Please design the link between knee and thigh socket in a prosthetic leg. Put the datum at the centre of the lower joint's dome, with z up the link.

Below is a receiver with a male M36 × 1.5 thread, cut to the close fit 4h, from z = 42 to 52 and a 42 mm shoulder at z = 39. The link screws down to that shoulder, is backed off by up to one turn to set the foot's direction, and must then hold at any angle.

Above, a standard pyramid hangs down, its dome (radius 25 mm) centred at z = 130. Its post is 17 mm across at the tip, at z = 97.3, with flats undercut 14°. Four M8 set screws at 90° meet the flats at z = 101.3 and let it tilt 8° every way.

The link carries 1470 N, 209 N m of bending and 50 N m of twist, outdoors. Keep it light: the wearer swings it all day. 1,000 a year.

Bending sizes the middle. A waist 30 mm outside and 23 mm inside has a section modulus of 1735 mm³, so 209 N m makes 120 MPa. 7075-T6 carries that at about a third of steel's weight. The piece is round apart from one lug, so it is turned from bar.

The foot is a split clamp on the M36 thread. Its own thread is cut to 4H, as the screw has to shut the play before the clamp grips. An M5 screw at 7 N m pulls with about 7 kN; at a friction of 0.15 that could hold 0.15 × 2π × 7 kN × 18 mm = 119 N m before the effort of closing the ring, against 50 N m. The lug is milled from a turned ring and runs into the collar in R12, so the wall is pulled more than bent. The 1.5 mm slit ends in a 5 mm hole, which rounds off its tip.

The head widens to 44 mm round a dome seat and a 27 mm square pocket, which gives the post room to tilt. Four M8 holes slope 14° to meet the flats squarely.

The model, in build123d:

```python
"""Adapter tube."""

import math
from typing import NamedTuple
from build123d import *

BACK = (0, 1, 0)
MEDIAL = (-1, 0, 0)
SIDES = (-1, 1)
DRILL_POINT = 140


def sin(angle):
    return math.sin(math.radians(angle))


def cos(angle):
    return math.cos(math.radians(angle))


def tan(angle):
    return math.tan(math.radians(angle))


class Bore(NamedTuple):
    """A hole from its mouth: kind is drill, flat, ream or tap; sink is a 90 degree lead-in's diameter."""
    at: tuple
    way: tuple
    d: float
    depth: float
    kind: str = "drill"
    sink: float = 0
    fine: float = 0
    tip: float = DRILL_POINT

    @property
    def pitch(self):
        return self.fine or PITCH[self.d]

    @property
    def drill(self):
        """Diameter and depth of the drilled hole."""
        if self.kind == "tap":
            return round(self.d - self.pitch, 2), self.depth + 2 * self.pitch
        if self.kind == "ream":
            return round(self.d - 0.2, 1), self.depth + 0.7
        return self.d, self.depth

    def seat(self, out=0):
        """Where a screw's head bears, so far out from the mouth."""
        return Location(Plane(Vector(self.at) - Vector(self.way) * out, z_dir=-Vector(self.way)))


PITCH = {1.6: 0.35, 2: 0.4, 3: 0.5, 4: 0.7, 5: 0.8, 6: 1, 8: 1.25, 10: 1.5}
DOME_R = 25
POST_TOP = 32.7
PYRAMID_FLATS = 17
UNDERCUT = 14
RIM_H = 17.5
POCKET, POCKET_R, POCKET_TOP = 27, 4.5, 35.5
GRIP_H, GRIP_D = 28.7, 8  # where the M8 set screws meet the flats
GRIP_R = PYRAMID_FLATS / 2 - (POST_TOP - GRIP_H) * tan(UNDERCUT)
GRIP_REACH = 19
GRIP_HOLES = [Bore(((GRIP_R + GRIP_REACH * cos(UNDERCUT)) * cos(a), (GRIP_R + GRIP_REACH * cos(UNDERCUT)) * sin(a), GRIP_H - GRIP_REACH * sin(UNDERCUT)),
                   (-cos(UNDERCUT) * cos(a), -cos(UNDERCUT) * sin(a), sin(UNDERCUT)), GRIP_D, 17, "tap") for a in (0, 90, 180, 270)]
TWIST_D = 36
TWIST_TOP = 52
TWIST_COVE = 1.5
ADAPTER_L = 130  # between the two domes' centres
ADAPTER_FOOT, FLARE_D, FLARE_TOP = 39.5, 43, 54
WAIST_D, WAIST_FOOT, WAIST_BORE = 30, 68, 23
CROWN_D = 44
LUG_H, LUG_HALF, LUG_RING_D, LUG_ROOT = 11.5, 8, 60, 12
PINCH_OUT = 24.5
SLIT, SAW_D, SAW_OUT, ADAPTER_SAW = 1.5, 44, 35.5, 49
SLIT_END = Bore((0, -FLARE_D / 2, 61), BACK, 5, 11)  # the adapter's slit ends in a round hole
ADAPTER_CROWN = Pos(0, 0, ADAPTER_L) * Rot(180, 0, 0)
CROWN_HOLES = [hole._replace(at=(hole.at[0], -hole.at[1], ADAPTER_L - hole.at[2]), way=(hole.way[0], -hole.way[1], -hole.way[2])) for hole in GRIP_HOLES]


def outline(*corners, plane=Plane.XZ):
    """A closed sketch through corners (u, v) or (u, v, fillet radius)."""
    with BuildSketch(plane) as sketch:
        with BuildLine():
            Polyline(*(corner[:2] for corner in corners), close=True)
        make_face()
        for u, v, radius in (corner for corner in corners if len(corner) == 3):
            fillet(sketch.vertices().sort_by_distance((u, v, 0))[0], radius)
    return sketch.sketch


def holes(*bores):
    """What the tools take out for each Bore."""
    cuts = []
    for bore in bores:
        r, (core, deep) = bore.d / 2, bore.drill
        mouth = [(bore.sink / 2, 0), (r, r - bore.sink / 2)] if bore.sink else [(r, 0)]
        step = [(core / 2, -bore.depth), (core / 2, -deep)] if core < bore.d else []
        point = 0 if bore.kind == "flat" else core / 2 / tan(bore.tip / 2)
        with BuildPart() as cut:
            revolve(outline((0, 0), *mouth, (r, -bore.depth), *step, (0, -deep - point)))
        cuts.append(cut.solid().moved(bore.seat()))
    return cuts


def receiver_room():
    """The dome's seat and the pyramid's pocket."""
    with BuildPart() as part:
        Sphere(DOME_R, rotation=(0, 0, 45))
        with BuildSketch():
            RectangleRounded(POCKET, POCKET, POCKET_R)
        extrude(amount=POCKET_TOP)
    return part.part


def pinch_lug(collar, foot, side):
    """The lug of a split clamp: what is left of a turned ring between two flats, whose long roots lead the screw's pull into the collar."""
    with BuildPart() as part:
        revolve(outline((19, foot), (LUG_RING_D / 2, foot, 3), (LUG_RING_D / 2, foot + LUG_H, 3), (19, foot + LUG_H)))
        with BuildSketch(Plane.XY.offset(foot - 1)) as plan:
            Circle(collar / 2)
            with Locations((0, side * LUG_RING_D / 2)):
                Rectangle(2 * LUG_HALF, LUG_RING_D)
            fillet([plan.vertices().sort_by_distance((s * LUG_HALF, side * collar / 2, 0))[0] for s in SIDES], LUG_ROOT)
        extrude(amount=LUG_H + 2, mode=Mode.INTERSECT)
    return part.part


def pinch_holes(foot, side):
    """Spot face, clearance hole and thread of a clamp's M5 screw."""
    y, z = side * PINCH_OUT, foot + LUG_H / 2
    return [Bore((LUG_HALF + 6, y, z), MEDIAL, 9, 6.2, "flat"), Bore((LUG_HALF - 0.2, y, z), MEDIAL, 5.5, LUG_HALF - 0.2), Bore((0, y, z), MEDIAL, 5, LUG_HALF + 2, "tap")]


def saw_cut(z, side):
    """The slit that a disc saw leaves in a clamp."""
    with BuildPart() as part:
        with Locations((0, side * SAW_OUT, z)):
            Cylinder(SAW_D / 2, SLIT, rotation=(0, 90, 0))
    return part.part


rim, floor, thread_end = ADAPTER_L - RIM_H, ADAPTER_L - POCKET_TOP, TWIST_TOP + 1.5
with BuildPart() as part:
    revolve(outline((TWIST_D / 2 + 0.5, ADAPTER_FOOT), (FLARE_D / 2, ADAPTER_FOOT), (FLARE_D / 2, FLARE_TOP + 3, 10), (WAIST_D / 2, WAIST_FOOT, 14), (WAIST_D / 2, floor - 6, 6),
                    (CROWN_D / 2, floor + 3, 5), (CROWN_D / 2, rim - 1.5), (CROWN_D / 2 - 1.5, rim), (WAIST_BORE / 2, rim), (WAIST_BORE / 2, WAIST_FOOT - 3),
                    (TWIST_D / 2 + 0.2, thread_end + 2.8, TWIST_COVE), (TWIST_D / 2 + 0.2, thread_end + 0.2), (TWIST_D / 2, thread_end), (TWIST_D / 2, ADAPTER_FOOT + 0.5)))
    add(pinch_lug(FLARE_D, ADAPTER_FOOT, -1))
    add(ADAPTER_CROWN * receiver_room(), mode=Mode.SUBTRACT)
    add(holes(*CROWN_HOLES, SLIT_END), mode=Mode.SUBTRACT)
    add(saw_cut(ADAPTER_SAW, -1), mode=Mode.SUBTRACT)
    for cut in holes(*pinch_holes(ADAPTER_FOOT, -1)):
        add(cut, mode=Mode.SUBTRACT)

result = part.part
```
